A signal housing overhangs the rim of a robot tool changer; this part closes its back and carries it on the changer's body. Datum: the housing's rear plane is z 0, with z toward the tool and y away from the wrist axis.

- Housing: about 30.7 mm wide, y −8.85 to 12.2, top wall 1.6 mm thick, inside of the bottom wall at y −7.1, inner room 19.8 mm wide. Four 2.2 mm screws at x ±12.7, y 4.1 and −5.1.
- The housing's top wall has a 19.8 mm wide notch, open to the rear. A plug fills it up to 1.4 mm from the rear plane; the rest must be shut against dust.
- Body: a shelf at z 0, 31 mm wide, reaching in to y −18.3, with M3 threads at x ±8, y −13.3. The robot flange lies 8.5 mm behind it.
- A 150 N knock toward −z at y 10.2.
- 1,500 a year.

The knock sets the thickness. It acts 23.5 mm outside the M3 screws, so the plate bends most across their two holes: 150 × 23.5 / 24.8 = 142 MPa at 2.5 mm thick. Glass-filled PBT, with a tensile strength of about 130 MPa, has no margin there. Aluminium 7075-T6 has ample reserve.

The plate is 30.6 mm wide and runs from the shelf to the housing's top, y −18.1 to 12.2. Its front face is the seat for both housing and body, so one plane sets their positions. With the M3 heads it stays well clear of the robot flange.

Two ribs stand 1.2 mm forward. The upper one fills the open end of the plug's notch. The lower fits inside the housing's bottom wall with 0.15 mm of play and locates it.

It is milled from flat bar in two set-ups and black anodised.

CAD program (FreeCAD, mm):

```python
"""Signal plate. Closes the housing's rear and carries it on the body; its front is at z = 0."""

import FreeCAD as App
import Part
from FreeCAD import Vector

LEAD_IN = 0.3
BLOCK_Y = 49.3
BLOCK_TOP = 12.2
BLOCK_BOTTOM = -8.7
WALL = 1.6
ROOM_W = 19.8
CONTACT_ROW = -5.1
HOUSING_SCREW_X = 12.7
HOUSING_SCREW_YS = (4.1, CONTACT_ROW)
HOUSING_SCREWS = [(side * HOUSING_SCREW_X, y) for side in (-1, 1) for y in HOUSING_SCREW_YS]
HOUSING_CLEAR_D = 2.4
PLATE_T = 2.5
PLATE_W = 30.6
PLATE_BOTTOM = -18.1
PLATE_R = 3
PLATE_LIP = 1.2
PLATE_LIP_YS = (BLOCK_TOP - WALL, BLOCK_BOTTOM + WALL + 0.15)  # lower edges of the tongue and the lip
BLOCK_SCREW_X = 8
BLOCK_SCREW_Y = 36
BLOCK_SCREW_HOLE_D = 3.4


def rounded_outline(width, bottom, top, bottom_r, top_r):
    x = width / 2
    up = Vector(0, 0, 1)
    return Part.Face(Part.Wire([
        Part.makeLine(Vector(-x + bottom_r, bottom, 0), Vector(x - bottom_r, bottom, 0)),
        Part.makeCircle(bottom_r, Vector(x - bottom_r, bottom + bottom_r, 0), up, 270, 360),
        Part.makeLine(Vector(x, bottom + bottom_r, 0), Vector(x, top - top_r, 0)),
        Part.makeCircle(top_r, Vector(x - top_r, top - top_r, 0), up, 0, 90),
        Part.makeLine(Vector(x - top_r, top, 0), Vector(-x + top_r, top, 0)),
        Part.makeCircle(top_r, Vector(-x + top_r, top - top_r, 0), up, 90, 180),
        Part.makeLine(Vector(-x, top - top_r, 0), Vector(-x, bottom + bottom_r, 0)),
        Part.makeCircle(bottom_r, Vector(-x + bottom_r, bottom + bottom_r, 0), up, 180, 270),
    ]))


def plate_outline():
    return rounded_outline(PLATE_W, PLATE_BOTTOM, BLOCK_TOP, PLATE_R, LEAD_IN)


def lip_outline(y):
    return rounded_outline(ROOM_W - 0.3, y, y + WALL, 0.6, 0.6)


def hole(x, y, diameter):
    return Part.makeCylinder(diameter / 2, PLATE_T + 2, Vector(x, y, -PLATE_T - 1))


plate = plate_outline().extrude(Vector(0, 0, -PLATE_T))
# A tongue shuts the D-sub's notch and a lip locates the housing
plate = plate.multiFuse([lip_outline(y).extrude(Vector(0, 0, PLATE_LIP)) for y in PLATE_LIP_YS])
plate = plate.removeSplitter()
holes = [hole(x, y, HOUSING_CLEAR_D) for x, y in HOUSING_SCREWS]
holes += [hole(side * BLOCK_SCREW_X, BLOCK_SCREW_Y - BLOCK_Y, BLOCK_SCREW_HOLE_D) for side in (-1, 1)]
plate = plate.cut(holes)

result = plate
Part.show(result)
```
